In a prosthetic finger only the knuckle is driven. This part makes the middle joint follow it, and 1,200 are needed a year.

Datum: knuckle pin, finger straight; x to the tip, z to the back of the hand.

- Pins, 2 mm each: one fixed in the knuckle mount at (-3.4, -4.2), one in the outer bone at (30.5, 3.8). The part turns on both.
- Slots at both pins: 2.8 mm wide.
- A spring coil, 6 mm in diameter, surrounds the knuckle pin in the part's plane.
- The middle joint's 2.5 mm pin crosses this plane too. In the full fist it lies 30.3 mm along the line between the part's pins, and 3.2 mm from that line on the side away from the coil.
- The clevis link, which turns the knuckle, also lies in this plane. Its eye, 4.4 mm in diameter, sits on a pin in the first bone at (7.4, -8), and swings with that bone about the knuckle pin, 90 degrees to the full fist. It passes close under the part. So does the link's bar, 4.2 mm wide, whose middle line in the straight finger runs back from the eye through (-12.4, -9).
- Load: 560 N of compression in the fist, when 6 kg pulls on the fingertip.
- Play shows up as a loose fingertip.
- Sweat and dust; no regular greasing.

The two pins lie 34.8 mm apart in the straight finger, which sets the length. The rest is a flat piece in a 2.8 mm slot, so I laser cut it from 2.5 mm stainless 420. Both holes are drilled and reamed in a jig, then it is hardened.

The shank can't run straight between the pins. Near the mount it dips under the spring coil with 0.15 mm to spare, and near the other end it is hollowed to clear the middle pin. At the dip it is about 2 mm high and its middle lies 0.9 mm off the line of force. There 560 N gives 110 MPa of compression and 280 MPa of bending. Soft 420 would yield at that, so hardening to 50 HRC is needed for strength as well as wear. Below, the clevis link leaves little room. In the straight finger its bar clears the part's round end at the mount by 0.2 mm, which is why that end has a radius of only 2 mm. Its eye comes nearest to the shank at about 60 degrees, with 0.4 mm to spare.

The holes are 2.1 mm. That is twice the usual play, as they move a little in hardening. Beyond the outer pin the outline runs on as a short tail.

The part in CadQuery (millimetres):

```python
"""Coupling link. Origin on the pin in the knuckle mount, X to the pin in the outer bone, Z to the spring coil's side."""

import math
import cadquery as cq

FIRST_LENGTH = 34.5
LINK_PIN = 2
RUNNING_PLAY = 0.05
HARD_EYE = LINK_PIN + 2 * RUNNING_PLAY
ANCHOR = (-3.4, -4.2)  # coupling link's pin in the knuckle mount
HORN = (-4, 3.8)  # its pin in the outer segment, from the middle joint
LINK_THICK = 2.5
BOSS_R = 2.3
LINK_LENGTH = math.dist(ANCHOR, (FIRST_LENGTH + HORN[0], HORN[1]))
SIDE = "XZ"


def belt(*wheels):
    """The closed line that runs anticlockwise round circles (x, y, r) in the side view: r < 0 is a hollow."""
    runs = []
    for (ax, ay, ra), (bx, by, rb) in zip(wheels, wheels[1:] + wheels[:1]):
        heading = math.atan2(by - ay, bx - ax) + math.asin((ra - rb) / math.dist((ax, ay), (bx, by)))
        out_x, out_y = math.sin(heading), -math.cos(heading)
        runs.append(((ax + out_x * ra, ay + out_y * ra), (bx + out_x * rb, by + out_y * rb)))
    outline = cq.Workplane(SIDE).moveTo(*runs[0][0])
    for (_, q), (following, _) in zip(runs, runs[1:] + runs[:1]):
        outline = outline.lineTo(*q).tangentArcPoint(following, relative=False)
    return outline.close()


def coupling_link_outline():
    """The shank dips between the spring's coil and the clevis link's eye."""
    return belt((0, 0, 2), (LINK_LENGTH - 4.3, -3, -1.75), (LINK_LENGTH, 0, BOSS_R), (LINK_LENGTH + 5, 1.9, 2),
                (LINK_LENGTH - 1.2, 4.3, 1), (LINK_LENGTH - 5.6, 2.25, -1), (4.3, 3.3, -3.15))


link = coupling_link_outline().extrude(LINK_THICK / 2, both=True)
pins = (
    cq.Workplane(SIDE)
    .pushPoints([(0, 0), (LINK_LENGTH, 0)])
    .circle(HARD_EYE / 2)
    .extrude(LINK_THICK, both=True)
)

result = link.cut(pins)
```
